- Sloping arm that holds up the extraction ducts above a router's moving head.
- Datum: the knee, where its centreline meets that of a vertical post, 40 x 40 x 2 steel tube, coming up from below.
- From the knee the centreline rises at 30° to the horizontal and meets a duct's axis at right angles, 343.5 mm away.
- The duct is 180 mm in diameter, of 1 mm steel. Two 3 mm cheek plates are fixed to it, 40 mm apart, and reach 140 mm from its axis to grip the arm from both sides.
- Load: 15 kg of ducts and dampers, thrown sideways at 18 m/s², so 270 N at the duct's axis.
- 200 a year.

The post and the gap between the cheeks both call for 40 mm, so the arm is the same 40 x 40 x 2 tube in S235. Sideways, 270 N at 343.5 mm gives 93 N m at the knee. With a section modulus of about 3500 mm³ that is 27 MPa. The ducts' weight, 147 N at 297 mm, adds about 12 MPa, so the thin wall is enough, and a light arm adds little to the moving head.

Arm and post meet at 120°. Each is sawn 30° off square, so the two outlines match and weld all round without a gusset.

The other end is cut square, 96 mm from the duct's axis. That leaves 6 mm to the duct, so the arm is never welded to its 1 mm wall; the cheeks overlap the tube by 44 mm and take the load. The centreline length is 247.5 mm.

The part in build123d (millimetres):

```python
"""Strut. The origin is the knee; the arm is drawn from there along -Z toward the duct, with its underside facing +X."""

import math
from build123d import *

CUT = Mode.SUBTRACT


def sin(angle):
    return math.sin(math.radians(angle))


def cos(angle):
    return math.cos(math.radians(angle))


SHEET = 2
HEAD_Y = -60
FORK_AT = Vector(-1522, HEAD_Y, 2208)
MAIN_D = 180
FORK_TILT = 15
MAIN_SPREAD = 45
STRUT_W = 40
STRUT_AT = 175
STRUT_X = -1312
PORT_WAY = Vector(-sin(FORK_TILT), 0, cos(FORK_TILT))
LEFT_WAY, RIGHT_WAY = (-PORT_WAY.rotate(Axis.Y, a) for a in (MAIN_SPREAD, -MAIN_SPREAD))
STRUT_ROOT = FORK_AT + LEFT_WAY * STRUT_AT
STRUT_RUN = (STRUT_X - STRUT_ROOT.X) / RIGHT_WAY.X
STRUT_MITRE = (FORK_TILT + MAIN_SPREAD) / 2
STRUT_START = MAIN_D / 2 + 6


def box_section(w, h, wall):
    """Cold-formed hollow section: the outside corner radius is twice the wall."""
    with BuildSketch() as sketch:
        RectangleRounded(w, h, 2 * wall)
        RectangleRounded(w - 2 * wall, h - 2 * wall, wall, mode=CUT)
    return sketch.sketch


with BuildPart() as part:
    extrude(Plane.XY.offset(STRUT_START - STRUT_RUN) * box_section(STRUT_W, STRUT_W, SHEET), STRUT_RUN)
    split(bisect_by=Plane((0, 0, 0), z_dir=(sin(STRUT_MITRE), 0, cos(STRUT_MITRE))), keep=Keep.BOTTOM)

result = part.part
```
